- Job: hold the needles of a universal joint's bearing, and pass their load into a yoke's ear. Distances are from the joint's centre.
- Ear: bore 25.000 to 25.013 mm, from 21.5 to 31 mm out. The cup is pushed in from outside and must not turn.
- Snap ring: 23 mm bore, 1.12 to 1.28 mm thick, pushed on from the side. It lies against the ear's inner face, 21.5 mm out, and stops the cup from moving outward.
- Needles: 26 of 2 × 9.8 mm, round a 14.692 to 14.700 mm trunnion. A shoulder on the trunnion, 17.3 mm out, guides their inner ends.
- The trunnion's tip, 27.97 mm out, thrusts on the cup.
- Seal: rubber ring, 22.8 mm across and 1.8 mm thick, beside the needles; grease pressure pushes it towards the joint's centre.
- Load: 3.0 kN peak, rocking ±18° at 40 Hz.
- 60,000 a year.

At 60,000 a year a closed cup is worth cold extruding, with its floor about as thick as its 3.15 mm wall. The steel is 16MnCr5. Grooves are turned while it is soft; then it is carburised, and ground inside and out.

The 25.035 mm h5 outside sits 0.013 to 0.035 mm tight in the ear, and a 1.5 mm long taper starts it straight. The race is 18.73 mm, which leaves at least 0.03 mm of play before the press fit takes up some of it, and about 0.4 mm in all between the 26 needles.

The tip bears on a 12 mm pad in the floor, with a relief round it that frees the grinding of the pad from the corner. The ring's groove is 1.3 mm wide, enough for the thickest ring.

At the mouth, the seal lies in a 22.4 mm groove behind a rim of 21 mm bore. That 0.7 mm step holds it against grease pressure.

The model, in CadQuery:

```python
"""Cup."""

import cadquery as cq

CUP_D, CUP_TOP, CUP_FLOOR = 25, 31.5, 28
CUP_TIGHT, CUP_EDGE, DISH_D, DISH_DEEP = 0.035, 0.5, 13, 0.4
LEAD, LEAD_L, THRUST_D, RELIEF = 0.4, 1.5, 12, 0.5  # a cup's lead-in, its thrust pad and the relief round it
TRUNNION_D = 14.7
NEEDLE_D = 2
NEEDLE_L = 9.8
RADIAL_PLAY = 0.03
NEEDLE_PLAY = 0.4
POCKET_D, POCKET_W, POCKET_R, RIM_D, RIM_L, RIM_EDGE = 22.4, 2, 0.5, 21, 1, 0.3  # the seal lies in a groove inside the cup, behind a rim
RING_T = 1.2
GROOVE_D = 23
GROOVE_W = 1.3
EAR_IN = 21.5
RACE_D = TRUNNION_D + 2 * NEEDLE_D + RADIAL_PLAY
RACE_TO = CUP_FLOOR + RELIEF - 1
LAND_TO = RACE_TO - NEEDLE_L - NEEDLE_PLAY
POCKET_AT = LAND_TO - POCKET_W
CUP_MOUTH = POCKET_AT - RIM_L
GROOVE_AT = EAR_IN - RING_T


r, rim = (CUP_D + CUP_TIGHT) / 2, RIM_D / 2
cup = (
    cq.Workplane("XZ")
    .moveTo(0, CUP_FLOOR)
    .lineTo(THRUST_D / 2, CUP_FLOOR)
    .lineTo(THRUST_D / 2 + RELIEF, CUP_FLOOR + RELIEF)
    .lineTo(RACE_D / 2 - 1, CUP_FLOOR + RELIEF)
    .lineTo(RACE_D / 2, RACE_TO)
    .lineTo(RACE_D / 2, LAND_TO)
    .lineTo(POCKET_D / 2 - POCKET_R, LAND_TO)
    .tangentArcPoint((POCKET_D / 2, LAND_TO - POCKET_R), relative=False)
    .lineTo(POCKET_D / 2, POCKET_AT)
    .lineTo(rim, POCKET_AT)
    .lineTo(rim, CUP_MOUTH + 2 * RIM_EDGE)
    .lineTo(rim + RIM_EDGE, CUP_MOUTH)
    .lineTo(r - LEAD, CUP_MOUTH)
    .lineTo(r, CUP_MOUTH + LEAD_L)
    .lineTo(r, GROOVE_AT)
    .lineTo(GROOVE_D / 2, GROOVE_AT)
    .lineTo(GROOVE_D / 2, GROOVE_AT + GROOVE_W)
    .lineTo(r, GROOVE_AT + GROOVE_W)
    .lineTo(r, CUP_TOP - CUP_EDGE)
    .lineTo(r - CUP_EDGE, CUP_TOP)
    .lineTo(DISH_D / 2 + DISH_DEEP, CUP_TOP)
    .lineTo(DISH_D / 2, CUP_TOP - DISH_DEEP)
    .lineTo(0, CUP_TOP - DISH_DEEP)
    .close()
    .revolve(360, (0, 0, 0), (0, 1, 0))
)

result = cup
```
